The bumper bar of a robotic mower is hollow, open below, and too high to feel low obstacles. This part closes the bar and reaches down to them. Datum: middle of the bar's front face, at its underside; x sideways, y rearward, z up; mm.
- Bar's outline: front arc from (0, 0) to (±191, 24), back arc from (0, 35) to (±200, 55)
- Two posts in the bar at (±181, 40): 8.4 across, tips at z 6.5, cored for 4.2 screws from below
- A rubber strap's eye, 13.4 across, sits on each post and must not slip off downward
- Ground at z −106.5; obstacles 75 high must touch, with at least 55 of clearance
- Castors swing behind the outer ends, within 85 of (±162, 130) and with their wheels' tops at z −21.5, and a blow moves the bar up to 15 rearward, so only the middle may be deep
- Push of 100 N rearward; frost and sun
- 3,000 a year

One moulding does both jobs: a 2.5 mm plate with the bar's outline closes it, and a trough hangs from the plate. I use polypropylene, which gives under a knock, even in the cold if an impact grade is chosen. The grade must also be stabilised against sunlight, or it turns brittle outdoors.

The trough reaches z −40.5, which is 66 mm above the ground, so a 75 mm obstacle meets it. It is about 200 mm wide at the foot, and its ends sweep up to the plate, clear of the castors. It narrows from 23 mm at the plate to 15 mm at the foot. That taper releases it from the mould, and the hollow section is stiffer than a single wall of the same plastic. Water comes in where the straps leave the bar. Without a drain, up to about 0.1 litre would stay in the trough and freeze, so the foot has two 5 mm holes, at (±80, 26).

Two bosses, 10.4 mm across, rise from the plate to the posts' tips. They carry the screws' clamping force and hold the strap's eyes on from below.

The weak spot is the long span between the two end screws. With these alone, a hard push at the foot would open a gap under the middle of the bar, and the part wouldn't bear 100 N there. That push, some 40 mm below the plate, makes 4 N m, or 2 N m to each end screw. It would twist the plate's flat ends, about 31 × 2.5 mm, at 3 × 2000 / (31 × 2.5²) = 31 MPa, and polypropylene yields in shear at about 17.

So the plate takes two more 4.2 screws near its front edge, in 4.6 mm holes at (±60, 8.5). I ask the bar's designer for a post over each hole, 8.4 mm across, cored from below like the other two, but with its tip on the plate, at z 0. These screws stand 27 mm ahead of the bar's back wall, so the same push pulls each with only about 75 N. Even then, 100 N at the foot has to be tested.

The model, in build123d:

```python
"""Bumper lip.

The brief's datum lies at (0, -475, 106.5) here; the axes point the same ways.
"""

from collections import namedtuple
from math import radians, tan
from build123d import *

Via = namedtuple("Via", "x y")  # a point of an outline through which that side bows as an arc
SIDES = (1, -1)  # left, right
CUT = Mode.SUBTRACT
SKIN = 2.5
STEEP = 0.7
CLEAR_D = 4.6
BUMPER_PLAN = [Via(0, -475), (191, -451, 14), (200, -420, 4), Via(0, -440)]
BUMPER_Z = (104, 151)
BUMPER_LIP = 66
BUMPER_SCREW = (181, -435)
MIDDLE_SCREW = (60, -466.5)  # near the front edge, which a push at the foot pulls down
DRAIN, DRAIN_D = (80, -449), 5  # in the trough's foot
LIP_Y, LIP_R, LIP_T = -452.5, 940, (15, 23)
ARM_Z = (113, 141)


def outline(*points):
    """A closed face through corners (x, y) or (x, y, radius)."""
    if sum(a[0] * b[1] - a[1] * b[0] for a, b in zip(points, points[1:] + points[:1])) < 0:
        points = points[::-1]
    corners = [(k, p) for k, p in enumerate(points) if not isinstance(p, Via)]
    with BuildSketch() as sketch:
        with BuildLine():
            for (k, start), (_, end) in zip(corners, corners[1:] + corners[:1]):
                between = points[(k + 1) % len(points)]
                if isinstance(between, Via):
                    ThreePointArc(start[:2], tuple(between), end[:2])
                else:
                    Line(start[:2], end[:2])
        make_face()
        for _, corner in corners:
            if len(corner) == 3 and corner[2] > 0:
                fillet(sketch.vertices().sort_by_distance((*corner[:2], 0))[0], corner[2])
    return sketch.face()


def symmetric(half):
    """The outline whose left half is given."""
    other = [Via(-p.x, p.y) if isinstance(p, Via) else (-p[0], *p[1:]) for p in reversed(half) if p[0]]
    return outline(*half, *other)


def prism(plan, z0, z1, draft=0, edge=0):
    """The plan extruded from z0 to z1, narrowing by the draft, with its far edge rounded."""
    with BuildPart() as body:
        extrude(plan, abs(z1 - z0), dir=(0, 0, 1), taper=draft)
        if edge > 0:
            fillet(body.faces().sort_by(Axis.Z)[-1].edges(), edge)
    return Pos(0, 0, z0) * (body.solid() if z1 > z0 else body.solid().mirror(Plane.XY))


def turned(*profile):
    """A profile of (radius, z) revolved about z."""
    with BuildPart() as body:
        revolve(Plane.XZ * outline(*profile), Axis.Z)
    return body.solid()


def pegs(places, d, tip, root, draft=0):
    """Round bosses or holes along z: d across at the tip, wider at the root by the draft."""
    peg = turned((0, tip), (d / 2, tip), (d / 2 + abs(root - tip) * tan(radians(draft)), root), (0, root))
    return [Pos(x, y) * peg for x, y in places]


def both(*places):
    """Each place on the left and on the right."""
    return [(side * x, *rest) for x, *rest in places for side in SIDES]


BUMPER_SPLIT = BUMPER_Z[0] + SKIN


def lip_body(inset):
    """The deep lip under the bumper: a curved trough whose ends sweep up to the plate."""
    top, bottom, foot, root = BUMPER_SPLIT + inset, BUMPER_LIP + inset, LIP_T[0] / 2 - inset, LIP_T[1] / 2 - inset
    front = symmetric([(100 - inset, BUMPER_LIP - 6 + inset, 22 - inset), (128 - inset, BUMPER_Z[0] - 6 + inset, 30), (160 - 3 * inset, BUMPER_SPLIT - 1.5 + inset), (160 - 3 * inset, 110)])
    with BuildPart() as lip:
        add(Pos(0, LIP_Y + LIP_R) * turned((LIP_R - root, top), (LIP_R - foot, bottom, 6 - inset), (LIP_R + foot, bottom, 6 - inset), (LIP_R + root, top)))
        add(Plane.XZ * prism(front, 400, 480), mode=Mode.INTERSECT)
    return lip.solid()


with BuildPart() as lip:
    add(prism(symmetric(BUMPER_PLAN), BUMPER_SPLIT, BUMPER_Z[0], 12))
    add(lip_body(0))
    add(lip_body(SKIN), mode=CUT)
    add(pegs(both(BUMPER_SCREW), 10.4, ARM_Z[0], BUMPER_SPLIT - 1, 2))
    add(pegs(both(BUMPER_SCREW), CLEAR_D, BUMPER_Z[0] - 1, ARM_Z[0] + 1, STEEP), mode=CUT)
    add(pegs(both(MIDDLE_SCREW), CLEAR_D, BUMPER_Z[0] - 1, BUMPER_SPLIT + 1), mode=CUT)
    add(pegs(both(DRAIN), DRAIN_D, BUMPER_LIP - 1, BUMPER_LIP + SKIN + 1), mode=CUT)

result = lip.part
```
